- Holds three Hall sensors upright on a circuit board, beside a magnet ring that turns with a motor's shaft. Datum: the board's face and the shaft's axis.
- Sensors: 4 × 3 × 1.5 mm, three legs at 1.27 mm pitch, soldered into the board. Each stands at 15.4 mm radius, at 30°, 90° and 150°, its middle 6.4 mm above the board. An angular error shifts the motor's timing.
- Magnet ring: 26 mm in diameter, from 5.4 to 9.4 mm above the board.
- Coil ends start 4 mm above the board outside 19 mm radius, and 9 mm above it further in.
- Capacitors on the board reach out to 15.8 mm radius between the sensors.
- Board: 1.6 mm thick, with 1.5 mm holes at 19 mm radius, at 60° and 120°.
- Board screws: heads 5 mm in diameter and 2.1 mm high, at 23 mm radius, at 12°, 90° and 168°.
- A fixed bearing boss, 26.4 mm in diameter, stands inside the board's inner edge and reaches 2.9 mm above its face.
- Around 100 °C, with vibration. 1,500 a year.

Left on their legs, the sensors would stand over 6 mm high and could lean; the holder fixes all three against each other in one moulding. PBT with glass keeps its size when warm and takes up little water.

Three towers, 7.9 mm tall, have a pocket at the top for each sensor, with 0.2 mm of play for glue, and a slot below for its legs. A tower is 3.6 mm thick, which leaves about 0.6 mm to the turning ring, 0.4 mm to the fixed boss and 1.5 mm to the coils.

A curved web joins the towers. It is only 1.2 mm thick, so it passes under the coil ends, and starts at 16.6 mm radius, outside the capacitors. It ends at 20.2 mm, 0.3 mm short of the middle screw's head. Fillets of 0.4 mm strengthen the towers' roots.

Two 1.3 mm pegs, as long as the board is thick, place the holder. The towers and pockets have half a degree of draft, and the gate is in the middle of the web, on its top face: a stub on the outer edge could touch the screw's head.

The part in CadQuery (millimetres):

```python
"""Sensor holder. z = 0 lies on the board."""

import math
import cadquery as cq

FRONT_L, TUBE_L, REAR_L = 16, 59, 17
FRONT_SPIGOT_L, STACK_GAP = 2.2, 0.3  # with the motor's other lengths, these give the towers' height
LEAD_IN = 0.3
REAR_WALL = 5
BOND = 0.02  # tolerance for finding the edges at the towers' roots
BUSH_L = 11.5
SHEET_T, SHEETS = 0.5, 100  # the motor's stack of steel sheets
PEG_PLAY = 0.2
DRAFT = 0.5
BOARD_T = 1.6
HALL_R, HALL_ANGLES = 15.4, (30, 90, 150)  # 120 electrical degrees apart
HALL_T = 1.5
HALL_W = 4
HALL_H = 3
HALL_INSET = 1  # of a sensor's middle from the ring's rear face
TOWER_T, TOWER_W, HALL_PLAY, LEG_SLOT_T, LEG_SLOT_W = 3.6, 6.2, 0.2, 1, 3.4
WEB_R, WEB_W, WEB_T, ROOT_FILLET = 18.4, 3.6, 1.2, 0.4
HOLDER_PEG_D, HOLDER_PEG_R, HOLDER_PEG_ANGLES = 1.5, 19, (60, 120)
LENGTH = FRONT_L + TUBE_L + REAR_L
SPIGOT_END_Z = FRONT_L + FRONT_SPIGOT_L
STACK_Z, STACK_L = SPIGOT_END_Z + STACK_GAP, SHEETS * SHEET_T
BUSH_Z = STACK_Z + STACK_L
FLOOR_Z = LENGTH - REAR_WALL
TOWER_H = round(FLOOR_Z - BOARD_T - (BUSH_Z + BUSH_L - HALL_INSET) + HALL_H / 2, 2)


def polar(r, angle):
    return r * math.cos(math.radians(angle)), r * math.sin(math.radians(angle))


def sector(inner, outer, start, end):
    middle = (start + end) / 2
    return (
        cq.Workplane("XY")
        .moveTo(*polar(inner, start))
        .threePointArc(polar(inner, middle), polar(inner, end))
        .lineTo(*polar(outer, end))
        .threePointArc(polar(outer, middle), polar(outer, start))
        .close()
    )


def at_towers(body):
    """Copies of a body drawn at HALL_R on the x axis, one for each tower."""
    copies = [body.val().rotate((0, 0, 0), (0, 0, 1), angle) for angle in HALL_ANGLES]
    return cq.Workplane(obj=cq.Compound.makeCompound(copies))


def drafted_pocket(t, w, z, height):
    """A rectangular pocket that widens upwards by the draft."""
    growth = 2 * height * math.tan(math.radians(DRAFT))
    return (
        cq.Workplane("XY", origin=(HALL_R, 0, z))
        .rect(t, w)
        .workplane(offset=height)
        .rect(t + growth, w + growth)
        .loft(combine=False)
    )


overrun = math.degrees(TOWER_W / 2 / WEB_R) - 1
web = sector(WEB_R - WEB_W / 2, WEB_R + WEB_W / 2, HALL_ANGLES[0] - overrun, HALL_ANGLES[-1] + overrun)
tower = cq.Workplane("XY", origin=(HALL_R, 0, 0)).rect(TOWER_T, TOWER_W).extrude(TOWER_H, taper=DRAFT)
hall_pocket = drafted_pocket(HALL_T + HALL_PLAY, HALL_W + HALL_PLAY, TOWER_H - HALL_H, HALL_H)
leg_slot = drafted_pocket(LEG_SLOT_T, LEG_SLOT_W, 0, TOWER_H - HALL_H)
pegs = (
    cq.Workplane("XY")
    .pushPoints([polar(HOLDER_PEG_R, angle) for angle in HOLDER_PEG_ANGLES])
    .circle((HOLDER_PEG_D - PEG_PLAY) / 2)
    .extrude(-BOARD_T)
)

holder = (
    web.extrude(WEB_T)
    .union(at_towers(tower))
    .edges()
    .filter(
        lambda edge: edge.geomType() == "LINE"
        and abs(edge.Center().z - WEB_T) < BOND
        and edge.Length() > TOWER_W / 2
    )
    .fillet(ROOT_FILLET)
    .cut(at_towers(hall_pocket))
    .cut(at_towers(leg_slot))
    .union(pegs)
    .faces("<Z")
    .edges()
    .chamfer(LEAD_IN)
)

result = holder
```
